This folding arm carries one motor of a toy quadcopter. Datum: the hinge axis; x runs out along the arm, z 0 is the top of the arm's root, in mm.
- Hinge: a fixed collar with a 9.2 bore, from z 0.2 to 2.4. A keeper above it, with a 5.4 wide bar, takes two 1.7 screws at x ±2.75 and must not turn on the arm.
- The same arm serves at the front left and the rear right. Open, its −y side bears on a fixed stop: 8.6 to 11.5 from the axis at the front, 4.3 to 6.5 at the rear, measured along the arm's curved middle.
- Motor: axis at (83, −5.5), base 15.6 across at z −1, bell 18.4 across, three M1.6 screws on a 10 circle.
- Three 0.7 leads run hidden from motor to hinge and out along its axis.
- A cover, 1.1 thick, closes the arm from below on three 1.4 screws at (15, −4.6), (42, −5.5) and (65, −5.5).
- At the front, another rotor with its blades folded back passes below the beam, its top at z −10.0; its blades can lift 0.25.
- A removable blade guard latches at the motor end.
- Lift 0.9 N; occasional crashes.
- 200,000 a year.

Hidden leads call for a hollow arm, and a straight mould pull calls for an open one, so the arm is an ABS channel, open below, with 1 mm walls. At its shallow root, 10.6 × 6.8 mm, lift gives 0.9 × 75 = 68 N mm and about 3 MPa. Crashes matter more, so two cross ribs stand inside, one for each place where a stop bears.

The root carries a 9 mm journal, 2.5 mm high. A 0.2 mm thrust face round it rubs on the collar. Two keys on top grip the keeper's bar with 0.06 mm of press, so that play in its screws can't let it turn. The leads leave through a 2 mm bore on the axis.

The beam curves 5.5 mm sideways to the motor. There a 21.6 mm cup with a 1.2 mm floor holds the motor and leaves 0.4 mm round the bell. The cup ends at z −9.8. The passing rotor stays under the beam, which ends at z −9, and clears it by 1 mm, less the 0.25 mm that its blades can lift. A small lug on its far side catches the guard's latch.

The part in FreeCAD (millimetres):

```python
"""Arm A."""

import math
import FreeCAD as App
import Part
from FreeCAD import Vector

WALL = 1.0
DRAFT = 0.7
PLAY = 0.2
SHELL_PILOT = 1.3
SHELL_BOSS = 3.8
SMALL_PILOT = 1.1
SMALL_BOSS = 3.2
ARM_LENGTH, ARM_CRANK, ARM_WIDTH, ARM_EDGE = 83, 5.5, 10.6, 1.4
CRANK_END = 22
ARM_TOP, ROOT_BOTTOM, ARM_BOTTOM = 2.6, -6.8, -9
TOP_STEP, TOP_RAMP, STEP_SKEW = 25.5, 6, 35
BOTTOM_STEP, BOTTOM_RAMP = 27, 4.5
HUB_D = 12.6
CUP_D, CUP_TOP, CUP_BOTTOM, CUP_FLOOR = 21.6, 1.2, -9.8, 1.2
CUP_BORE, CUP_BLEND = 19.2, 5
MOTOR_SEAT = -1  # so deep that the rear blades pass under the open front arms as they fold
COVER_SCREWS = [(15, -4.6), (42, -ARM_CRANK), (65, -ARM_CRANK)]
JOURNAL_D, THRUST_H, DISC_Z = 9, PLAY, 2.5  # the keeper draws the thrust face against the collar
LEAD_BORE, DISC_SCREW, STOP_RIBS = 2, 2.75, (6, 11.2)
GUARD_LUG = (3.6, 0.85, 6)  # wide, proud, high
BAR_WIDTH = 5.4
KEY_L, KEY_H, KEY_LEAD_IN, KEY_PRESS = 4.4, 1.2, 0.3, 0.06
MOTOR_CIRCLE = 10
MOTOR_SCREW = 1.6
MOTOR_SCREW_ANGLES = (0, 120, 240)


def both(half):
    """A closed outline from its +x half."""
    return [*half, *((-x, y) for x, y in half[::-1])]


def polar(radius, angle):
    return radius * math.cos(math.radians(angle)), radius * math.sin(math.radians(angle))


def lean(height, draft=DRAFT):
    return abs(height) * math.tan(math.radians(draft))


def outline(points):
    """A face through (point, corner radius) pairs; radius 0 leaves the corner sharp."""
    corners = []
    for k, (here, radius) in enumerate(points):
        if not radius:
            corners.append([here])
            continue
        a = (points[k - 1][0] - here).normalize()
        b = (points[(k + 1) % len(points)][0] - here).normalize()
        half = a.getAngle(b) / 2
        start, end = (here + v * (radius / math.tan(half)) for v in (a, b))
        middle = here + (a + b).normalize() * (radius / math.sin(half) - radius)
        corners.append([start, middle, end])
    edges = []
    for k, corner in enumerate(corners):
        edges.append(Part.makeLine(corners[k - 1][-1], corner[0]))
        if len(corner) > 1:
            edges.append(Part.Arc(*corner).toShape())
    return Part.Face(Part.Wire(edges))


def prism(points, start, end, axis):
    """An outline drawn along an axis. Its coordinates are y z or x z, with a corner radius if need be."""
    if axis == "x":
        spots, run = [Vector(start, p[0], p[1]) for p in points], Vector(end - start, 0, 0)
    else:
        spots, run = [Vector(p[0], start, p[1]) for p in points], Vector(0, end - start, 0)
    radii = [p[2] if len(p) > 2 else 0 for p in points]
    return outline(list(zip(spots, radii))).extrude(run)


def block(x0, x1, y0, y1, start, end, draft):
    """A block that narrows toward its end."""
    wires = []
    for z, d in ((start, 0), (end, lean(end - start, draft))):
        corners = [(x0 + d, y0 + d), (x1 - d, y0 + d), (x1 - d, y1 - d), (x0 + d, y1 - d)]
        wires.append(Part.makePolygon([Vector(x, y, z) for x, y in [*corners, corners[0]]]))
    return Part.makeLoft(wires, True, True)


def post(at, d, start, end, draft=0, end_d=None):
    """A round pin or hole of diameter d at its start."""
    origin, way = Vector(at[0], at[1], start), Vector(0, 0, math.copysign(1, end - start))
    end_d = d - 2 * lean(end - start, draft) if end_d is None else end_d
    if end_d == d:
        return Part.makeCylinder(d / 2, abs(end - start), origin, way)
    return Part.makeCone(d / 2, end_d / 2, abs(end - start), origin, way)


def pilot(at, start, end):
    """The cored hole for one of the keeper's 1.7 screws."""
    return post(at, SHELL_PILOT + 0.05, start, end, 0.7)


MOTOR_AT = (ARM_LENGTH, -ARM_CRANK)
CRANK_TURN = 2 * math.degrees(math.atan2(ARM_CRANK, CRANK_END))
CRANK_RADIUS = CRANK_END / math.sin(math.radians(CRANK_TURN))


def along_crank(run):
    """A place on the middle of the arm's crank, so far from the hinge; its x runs along the arm."""
    angle = CRANK_TURN - math.degrees(run / CRANK_RADIUS)
    turn = App.Placement(Vector(CRANK_END, CRANK_RADIUS - ARM_CRANK, 0), App.Rotation(Vector(0, 0, 1), -angle))
    return turn * App.Placement(Vector(0, -CRANK_RADIUS, 0), App.Rotation())


def arm_bar(depth):
    """The cranked bar from the hinge to the motor, with drafted sides."""
    low, high = CUP_BOTTOM - 1, ARM_TOP + 1
    half = ARM_WIDTH / 2 - depth
    top = half - lean(high - low)
    corners = [(-half, low), (half, low), (top, high), (-top, high), (-half, low)]
    section = Part.Face(Part.makePolygon([Vector(CRANK_END, y - ARM_CRANK, z) for y, z in corners]))
    crank = section.revolve(Vector(CRANK_END, CRANK_RADIUS - ARM_CRANK, 0), Vector(0, 0, -1), CRANK_TURN)
    straight = section.extrude(Vector(ARM_LENGTH - CRANK_END, 0, 0))
    return crank.fuse(straight).removeSplitter()


def under_arm():
    """All that lies below the arm's stepped underside."""
    cup = ARM_LENGTH - CUP_D / 2
    line = [(-40, ROOT_BOTTOM), (BOTTOM_STEP, ROOT_BOTTOM), (BOTTOM_STEP + BOTTOM_RAMP, ARM_BOTTOM), (cup - 1, ARM_BOTTOM), (cup + 1, CUP_BOTTOM), (130, CUP_BOTTOM)]
    return prism(line + [(130, -70), (-40, -70)], -50, 50, "y")


def beam(depth):
    """The arm's beam with the slanted step in its top, moved in by depth."""
    low, high, ramp = -depth, ARM_TOP - depth, TOP_RAMP * math.cos(math.radians(STEP_SKEW))
    over = prism([(-60, low), (-ramp / 2, low, 2.5), (ramp / 2, high, 5), (90, high), (90, 20), (-60, 20)], -60, 60, "y")
    place = App.Placement(Vector(TOP_STEP + TOP_RAMP / 2 + 0.3 * depth, -ARM_CRANK, 0), App.Rotation(Vector(0, 0, 1), -STEP_SKEW))
    body = arm_bar(depth).cut(over.transformed(place.toMatrix()))
    # The long sides reach from the bottom to the top; their upper edges are rounded
    sides = [f for f in body.Faces if f.BoundBox.ZMin < CUP_BOTTOM - 0.5 and f.BoundBox.ZLength > 5 and f.BoundBox.XLength > 10]
    return body.makeFillet(ARM_EDGE - depth, [e for f in sides for e in f.Edges if e.BoundBox.ZMin > low - 1])


def arm_room(depth):
    """The lead channel, with the hollows under the hub and under the motor."""
    floor = MOTOR_SEAT - CUP_FLOOR * depth
    channel = beam(depth).cut(post(MOTOR_AT, CUP_BORE + 2.2 * depth, ARM_TOP + 1, floor, 1))
    return [channel, post((0, 0), HUB_D - 2 * depth, ROOT_BOTTOM - 1, -depth, DRAFT),
            post(MOTOR_AT, CUP_D - 2 * depth, CUP_BOTTOM - 1, floor, DRAFT)]


def cup_blend(z):
    """The outline at a height that runs the beam's sides into the motor's cup."""
    half, cup = (size / 2 - lean(z - CUP_BOTTOM + 1) - 0.03 for size in (ARM_WIDTH, CUP_D))
    angle = math.degrees(math.asin((half + CUP_BLEND) / (cup + CUP_BLEND)))
    centre = Vector(*polar(cup + CUP_BLEND, 180 - angle), 0)
    arc = [centre + Vector(*polar(CUP_BLEND, a), 0) for a in (-90, -45 - angle / 2, -angle)]
    a, b = ([Vector(MOTOR_AT[0] + p.x, MOTOR_AT[1] + s * p.y, z) for p in arc] for s in (1, -1))
    return Part.Wire([Part.Arc(*a).toShape(), Part.makeLine(a[2], b[2]), Part.Arc(*b[::-1]).toShape(), Part.makeLine(b[0], a[0])])


def screw_seat(x):
    """Height of the face that a cover screw's head bears on."""
    return -5.5 if x < BOTTOM_STEP else -4.9


COVER_T = 1.1
MOTOR_SCREWS = [(MOTOR_AT[0] + x, MOTOR_AT[1] + y) for x, y in (polar(MOTOR_CIRCLE / 2, a) for a in MOTOR_SCREW_ANGLES)]


def disc_keys():
    """Two keys on the journal that grip the keeper's bar, so that it can't turn on the arm."""
    jaw, top = (BAR_WIDTH - KEY_PRESS) / 2, DISC_Z + KEY_H
    keys = post((0, 0), JOURNAL_D - 0.6, DISC_Z, top, DRAFT).common(block(-KEY_L / 2, KEY_L / 2, -JOURNAL_D, JOURNAL_D, DISC_Z, top, DRAFT))
    return keys.cut(prism(both([(jaw, DISC_Z), (jaw, top - KEY_LEAD_IN), (jaw + KEY_LEAD_IN, top)]), -JOURNAL_D, JOURNAL_D, "x"))


def make_arm_a():
    motor = Vector(*MOTOR_AT, 0)
    arm = beam(0)
    arm = arm.fuse(post((0, 0), HUB_D, ROOT_BOTTOM - 1, 0, DRAFT)).removeSplitter()
    arm = arm.fuse(post(MOTOR_AT, CUP_D, CUP_BOTTOM - 1, CUP_TOP, DRAFT)).removeSplitter()
    arm = arm.fuse(Part.makeLoft([cup_blend(CUP_BOTTOM - 1), cup_blend(CUP_TOP)], True, True)).removeSplitter()
    for room in [post(MOTOR_AT, CUP_BORE, MOTOR_SEAT, ARM_TOP + 1, end_d=CUP_BORE + 0.12), *arm_room(WALL)]:
        arm = arm.cut(room)
    arm = arm.cut(under_arm()).removeSplitter()
    for hole in [post(p, MOTOR_SCREW + 0.3, MOTOR_SEAT - 2, 1) for p in MOTOR_SCREWS] + [post(MOTOR_AT, 4.6, MOTOR_SEAT - 2, 1)]:
        arm = arm.cut(hole)
    arm = arm.cut(Part.makeBox(3, 3.2, 2.5 - MOTOR_SEAT, motor + Vector(-9.2, -1.6, MOTOR_SEAT - 2)))
    wide, proud, high = GUARD_LUG
    lug = prism([(CUP_D / 2 - 0.6, CUP_BOTTOM), (CUP_D / 2 + proud - 0.2, CUP_BOTTOM), (CUP_D / 2 + proud - 0.25, CUP_BOTTOM + high), (CUP_D / 2 - 0.6, CUP_BOTTOM + high)], -wide / 2, wide / 2, "y")
    arm = arm.fuse(lug.translated(motor)).removeSplitter()
    # The journal with its thrust face, the ribs behind the places where the stops bear, and the cover's bosses
    for part in [post((0, 0), HUB_D - 0.6, 0, THRUST_H), post((0, 0), JOURNAL_D, 0, DISC_Z - 0.3), post((0, 0), JOURNAL_D, DISC_Z - 0.3, DISC_Z, end_d=JOURNAL_D - 0.6)]:
        arm = arm.fuse(part)
    arm = arm.fuse(disc_keys()).removeSplitter()
    for x in (DISC_SCREW, -DISC_SCREW):
        arm = arm.fuse(post((x, 0), SHELL_BOSS - 0.4, -0.5, -2.7, 1))
    arm = arm.removeSplitter().cut(post((0, 0), LEAD_BORE, -3, DISC_Z))
    for x in (DISC_SCREW, -DISC_SCREW):
        arm = arm.cut(pilot((x, 0), DISC_Z, -1.7))
    for run in STOP_RIBS:
        half, foot = ARM_WIDTH / 2 - 0.6, ROOT_BOTTOM + COVER_T + PLAY
        rib = block(-0.65, 0.65, -half, half, -0.5, foot, 0.6).cut(block(-2, 2, 0.6, 3.6, foot, -2.8, 3))
        arm = arm.fuse(rib.transformed(along_crank(run).toMatrix())).removeSplitter()
    for x, y in COVER_SCREWS:
        seat, roof = screw_seat(x) + WALL, ARM_TOP if x > TOP_STEP else 0
        arm = arm.fuse(post((x, y), SMALL_BOSS, roof - 0.5, seat, DRAFT)).removeSplitter()
        arm = arm.cut(post((x, y), SMALL_PILOT, seat, roof - WALL))
    return arm.removeSplitter()


result = make_arm_a()
Part.show(result)
```
